Each drawer pull on a 1750-style oak cabinet has a decorative plate at its root, between the sunk flat face of the drawer and the brass post that carries the handle. The post passes through it with a 6 mm spigot and clamps it with a collar 12 across; upward from the post's centre there is 13.5 of flat wood before the panel's moulded edge. Hands touch it daily, and the handle may be hauled on with 150 N, which the post takes. With three pulls to a cabinet, we need 60 a year.

Nothing but the clamping loads this plate, so its outline is free to be ornament: a six-pointed star, 26 across the points and 17 across the roots. Its tips reach 13 from the centre and stay on the flat wood whichever way it is turned. The edges between tip and root are gently rounded outward, at a radius of 9, which makes the points look like petals.

It is laser-cut from C260 brass sheet 1.21 thick and tumbled. At 60 a year that needs no stamping tool. The hole is 6.2, an easy fit on the spigot, and the collar hides it with 2.9 to spare all round. Between hole and root 5.4 of metal remains, more than four thicknesses, so the star stays flat when it is cut.

The model, in CadQuery:

```python
"""Star plate."""

import math

import cadquery as cq

FIT = 0.1
STAR_R = 13
STAR_ROOT = 8.5
STAR_T = 1.21
SPIGOT_D = 6

points = []
for i in range(12):
    r = STAR_ROOT if i % 2 else STAR_R
    angle = math.radians(90 + 30 * i)
    points.append((r * math.cos(angle), r * math.sin(angle)))

outline = cq.Workplane("XY").moveTo(*points[0])
for point in points[1:] + points[:1]:
    outline = outline.radiusArc(point, -9)

plate = (
    outline.close()
    .extrude(STAR_T)
    .faces(">Z")
    .workplane(origin=(0, 0, STAR_T))
    .hole(SPIGOT_D + 2 * FIT)
)

result = plate
```
